- The rotor shaft of a servo motor: it passes 25 N m peak to a coupling at up to 2,500 rpm.
- Stations in mm, rearward from the motor's mounting face:
  - coupling, -57 to -7: 22 h6, open keyway 6 wide, 3.5 deep, 40 long, M6 end thread
  - lip seal, -4 to 1: runs on 25 mm
  - front bearing, 5 to 20: bore 25, inner ring 33.6 outside
  - rotor core with a ring at each end, 30 to 122: core bore 30.04 with a tab 5.9 wide and 1.5 high, ring bore 30; pressed on from the rear
  - rear bearing, 143 to 157: bore 20, inner ring 28.6 outside, held by a 1.2 mm circlip
  - the motor's end wall, 161 to 165: the shaft passes through a cored hole, 13 mm at its narrowest
  - encoder: 1:10 cone, 9 mm at station 169, 10 long, with an M4 screw
- Side load 900 N at -32; 300 N along.
- 20,000 a year.

Every seat must run true to the others, so the shaft is turned from tempered C45 bar and ground between centres. The end threads are cut afterwards, which keeps the centres whole for grinding.

The lip seal rubs at 3.3 m/s, and tempered C45, at about 20 HRC, is too soft for it: the lip would wear a groove and leak. So the seal's track, from -5 to 2, is induction hardened before grinding, to at least 45 HRC and 0.3 mm deep when finished.

Diameters step down both ways from a 33 mm collar. The core and its two rings go on from the rear, the first ring stops against it, and the front bearing seats on its other side. The collar stays below the inner ring's 33.6 mm. Behind the core, a 26 mm neck gives the rear bearing its shoulder.

The core seat is 30.08 mm, so the core is 0.04 mm tight. A keyway 1.8 mm deep, open to the rear, takes the tabs.

The weakest loaded section is the end of the coupling keyway, where 18.5 mm of depth is left. Bending of 900 x 15 = 13.5 N m gives 22 MPa and 25 N m gives 20 MPa in shear. Together that is about 41 MPa, far below the yield of tempered C45.

The side load's bending reverses at every turn, so fatigue counts too. It is greatest at the front bearing, where 900 x 44.5 = 40 N m gives 26 MPa on 25 mm. Even tripled by the press fit and the 0.5 mm fillet at the collar, that is 78 MPa, against a fatigue limit of about 250 MPa.

The part in FreeCAD (millimetres):

```python
"""Shaft. It is ground between whole 60 degree centres. Both ends are drilled and tapped after that, and the centres' rims stay as the threads' lead-ins."""

import math
import FreeCAD as App
import Part
from FreeCAD import Vector

FLANGE_T = 14
LEAD_IN = 0.5
HOUSING_L = 140
REAR_AT, REAR_T = FLANGE_T + HOUSING_L, 11
BACK_AT = REAR_AT + REAR_T
SHAFT_D, SHAFT_OUT, SHAFT_END_L = 22, 57, 50
KEY_W = 6
KEY_DEPTH = 3.5
KEY_L = 40
SHOULDER_R, SHOULDER_LEAD, CENTRE_OVER = 0.5, 0.15, 0.4
END_THREAD, END_DRILL = 22, 25
FRONT_BEARING, FRONT_BEARING_AT = (25, 52, 15, 33.6), 5  # 6205-2RS C3
REAR_BEARING, REAR_BEARING_AT = (20, 47, 14, 28.6), 143  # 6204-2RS C3
JOURNAL_TIGHT = 0.01
CIRCLIP_D = 19
CIRCLIP_GROOVE_W = 1.3
CIRCLIP_AT = REAR_BEARING_AT + REAR_BEARING[2]
SHEET_T, SHEETS, STACK_AT = 0.5, 160, 36
STACK_L = SHEET_T * SHEETS
STACK_END = STACK_AT + STACK_L
CORE_SEAT = 30.08
CORE_KEY_DEPTH = 1.8
BALANCE_T = 6
COLLAR_D, NECK_D, JOURNAL_END = 33, 26, 160
ENCODER_FROM = 4
STUB_D, TAPER, TAPER_L, STUB_THREAD, STUB_DRILL = 9, 1 / 10, 10, 9, 11  # the 9 mm 1:10 cone and M4 centre screw of 48 mm servo encoders
SHAFT_END_AT = BACK_AT + ENCODER_FROM + TAPER_L
PITCH = {3: 0.5, 4: 0.7, 5: 0.8, 6: 1.0}


def lean(height, angle):
    return height * math.tan(math.radians(angle))


def half_section(points):
    """An outline of (radius, z) points, to revolve about z; a third number rounds that square corner."""
    corners = [Vector(p[0], 0, p[1]) for p in points]
    edges = []
    at = corners[-1]
    for i, corner in enumerate(corners):
        start = end = corner
        if len(points[i]) > 2:
            radius = points[i][2]
            before = (corners[i - 1] - corner).normalize() * radius
            after = (corners[i + 1] - corner).normalize() * radius
            start, end = corner + before, corner + after
        edges.append(Part.makeLine(at, start))
        if len(points[i]) > 2:
            middle = corner + (before + after) * (1 - math.sqrt(0.5))
            edges.append(Part.Arc(start, middle, end).toShape())
        at = end
    return Part.Face(Part.Wire(edges))


def tapped_hole(size, thread, drilled):
    """The room of a blind tapped hole that runs from the origin toward -z."""
    core = (size - PITCH[size]) / 2
    section = half_section([(0, 0), (0, -drilled - lean(core, 31)), (core, -drilled), (core, -thread), (size / 2, -thread), (size / 2, 0)])
    return section.revolve(Vector(0, 0, 0), Vector(0, 0, 1), 360)


def keyway(low, high, floor, depth):
    """The room of a keyway on the -y side, between the centres of its round ends."""
    r = KEY_W / 2
    profile = Part.Wire([
        Part.makeLine(Vector(r, -floor, low), Vector(r, -floor, high)),
        Part.Arc(Vector(r, -floor, high), Vector(0, -floor, high + r), Vector(-r, -floor, high)).toShape(),
        Part.makeLine(Vector(-r, -floor, high), Vector(-r, -floor, low)),
        Part.Arc(Vector(-r, -floor, low), Vector(0, -floor, low - r), Vector(r, -floor, low)).toShape(),
    ])
    return Part.Face(profile).extrude(Vector(0, -depth, 0))


def cone(depth):
    """The radius of the encoder's cone at a depth from its large end."""
    return (STUB_D - TAPER * depth) / 2


def shaft_profile():
    """The shaft's turned outline (radius, station) from the output end to the encoder stub."""
    end, front, collar, core = SHAFT_D / 2, (FRONT_BEARING[0] + JOURNAL_TIGHT) / 2, COLLAR_D / 2, CORE_SEAT / 2
    neck, rear, stub = NECK_D / 2, (REAR_BEARING[0] + JOURNAL_TIGHT) / 2, STUB_D / 2
    step, collar_at, core_at, core_end = SHAFT_END_L - SHAFT_OUT, FRONT_BEARING_AT + FRONT_BEARING[2], STACK_AT - BALANCE_T, STACK_END + BALANCE_T + 2
    return [(end - 1, -SHAFT_OUT), (end, 1 - SHAFT_OUT), (end, step, SHOULDER_R), (front - SHOULDER_LEAD, step), (front, step + LEAD_IN), (front, collar_at, 0.5), (collar - 0.3, collar_at), (collar, collar_at + 0.3),
            (collar, core_at), (core, core_at, 0.5), (core, core_end - 1.5), (core - LEAD_IN, core_end), (neck, core_end, 1), (neck, REAR_BEARING_AT), (rear, REAR_BEARING_AT, 0.5),
            (rear, JOURNAL_END - LEAD_IN), (rear - LEAD_IN, JOURNAL_END), (stub, JOURNAL_END, 1), (stub, SHAFT_END_AT - TAPER_L),
            (cone(TAPER_L - 0.3), SHAFT_END_AT - 0.3), (cone(TAPER_L) - 0.3, SHAFT_END_AT)]


end_hole, stub_hole = tapped_hole(6, END_THREAD, END_DRILL), tapped_hole(4, STUB_THREAD, STUB_DRILL)
front, rear = (6 + CENTRE_OVER) / 2, (4 + CENTRE_OVER) / 2

# Before grinding, the lip seal's track, from station -5 to 2, is induction hardened to at least 45 HRC, 0.3 deep when finished
section = half_section([(0, lean(front, 60) - SHAFT_OUT), (front, -SHAFT_OUT), *shaft_profile(), (rear, SHAFT_END_AT), (0, SHAFT_END_AT - lean(rear, 60))])
shaft = section.revolve(Vector(0, 0, 0), Vector(0, 0, 1), 360)

groove_at = Vector(0, 0, CIRCLIP_AT)
groove = Part.makeCylinder(NECK_D / 2, CIRCLIP_GROOVE_W, groove_at).cut(Part.makeCylinder(CIRCLIP_D / 2, CIRCLIP_GROOVE_W, groove_at))
shaft = shaft.cut(groove)

# The keyway is open at the shaft's end and empty: the key goes in with the user's coupling
key_reach = KEY_L - KEY_W / 2
shaft = shaft.cut(keyway(-SHAFT_OUT - key_reach, -SHAFT_OUT + key_reach, SHAFT_D / 2 - KEY_DEPTH, KEY_DEPTH + 1))

# A second keyway takes the tabs of the rotor laminations
shaft = shaft.cut(keyway(STACK_AT, STACK_END + STACK_L, CORE_SEAT / 2 - CORE_KEY_DEPTH, CORE_KEY_DEPTH + 1))

end_hole.rotate(Vector(0, 0, 0), Vector(1, 0, 0), 180)
shaft = shaft.cut(end_hole.translated(Vector(0, 0, -SHAFT_OUT)))
shaft = shaft.cut(stub_hole.translated(Vector(0, 0, SHAFT_END_AT)))

result = shaft
Part.show(result)
```
